This is the front skin of a driverless baggage tractor, ahead of its flat bumper. Datum: x ahead from the bumper's face, y from the centre, z up from the ground, in mm.

- Two horizontal ribs carry it, at z 205 and 706. Their front edges run at 26.6° to the bumper and meet in a 347 radius, with the tip at x 185.
- It reaches y ±450 at the bumper.
- It closes under a top plate whose underside is at z 739 at the bumper and falls 8.8° forward.
- A scanner at x 95, y 0 needs a clear 180° view from z 422 to 472.
- Another scanner looks out below: keep under z 195 free.
- Two dark strips behind it must show, edges hidden. Upper: y ±438, z 554 to 612 at centre, 606 to 698 at the ends. Lower: y ±424, z 233 to 289 at centre, 246 to 304 at the ends.
- Wind and rain only; the bumper takes knocks, though one from straight ahead meets this skin first.
- 60 a year.

The skin only has to keep its shape in wind, so I use 3 mm mild steel sheet. Its tip stands 188 mm ahead of the bumper, so a knock from straight ahead dents it before the bumper takes the load. The ribs' plan is the same at every height, so one flat blank can be laser-cut and rolled about upright lines: two flat flanks and a 350 mm outside radius between them. No press tool is needed.

Rolled, the sheet is 906 mm wide. Its lower edge is level at z 200, above the low scanner's view, and its upper edge is cut to follow the sloping top plate.

The scanner's opening is 147 mm high in the middle, from z 388 to 535, and grows taller outward. At scan height it ends at y ±295. There the skin is at x 82, 13 mm behind the scanner's axis, so the view is a little over 180°.

Two more openings run across the front for the dark strips. Each stays about 10 mm inside its strip, which hides the strip's edges. Ribs and top plate are welded on after rolling.

CAD program (CadQuery, mm):

```python
"""Nose. x runs ahead from the rear axle, so the bumper's face is at x 2660; y and z are as in the brief."""

import math
import cadquery as cq

PANEL_T = 3
LEDGE_X = 1188
LEDGE_Z = 970
LEDGE_FALL = 8.8
BUMPER_X = 2660
BUMPER_LOW = 205
NOSE_Y = 452
NOSE_APEX = 2889
NOSE_R = 350
NOSE_T = 3
GRILLE = [(60, 600), (186, 620), (255, 680), (428, 688), (428, 616), (186, 584), (60, 564)]
RECESS = [(60, 535), (303, 562), (288, 345), (60, 388)]
SLOT = [(60, 277), (412, 292), (412, 258), (60, 245)]


def tan(degrees):
    return math.tan(math.radians(degrees))


def both_ways(half):
    """A figure symmetric about u = 0, from its corners on one side."""
    return [*half, *[(-u, v) for u, v in reversed(half)]]


def ledge(x):
    """Height of the sloping top plate's upper face."""
    return LEDGE_Z - (x - LEDGE_X) * tan(LEDGE_FALL)


def nose_x(y):
    """The plan of the nose's straight flanks."""
    slope = (NOSE_APEX - BUMPER_X - 3) / NOSE_Y
    return NOSE_APEX - slope * abs(y)


def nose_plan(half_width):
    return [(nose_x(half_width), -half_width), (NOSE_APEX, 0), (nose_x(half_width), half_width)]


def nose_sheet(thickness, outline, windows=(), half_width=NOSE_Y):
    """A sheet rolled to the nose's plan and cut square to itself; outline is a solid, windows are figures seen from ahead."""
    block = (
        cq.Workplane("XY")
        .polyline(nose_plan(half_width + 1))
        .close()
        .extrude(1000)
        .edges("|Z and >X")
        .fillet(NOSE_R)
        .intersect(outline)
    )
    for window in windows:
        block = block.cut(
            cq.Workplane("YZ", origin=(BUMPER_X, 0, 0)).polyline(window).close().extrude(300)
        )
    # the flanks and the rounded front, without the sloping top
    skin = block.faces().filter(lambda face: face.normalAt().x > 0.5)
    sheets = [cq.Solid.makeSolid(face.thicken(-thickness).Shells()[0]) for face in skin.vals()]
    return cq.Workplane("XY").newObject(sheets).combine()


under = [(x, ledge(x) - PANEL_T - 0.05) for x in (NOSE_APEX, BUMPER_X)]
outline = (
    cq.Workplane("XZ")
    .polyline([(BUMPER_X, BUMPER_LOW - 5), (NOSE_APEX, BUMPER_LOW - 5), *under])
    .close()
    .extrude(NOSE_Y + 2, both=True)
)

result = nose_sheet(NOSE_T, outline, [both_ways(half) for half in (GRILLE, RECESS, SLOT)])
```
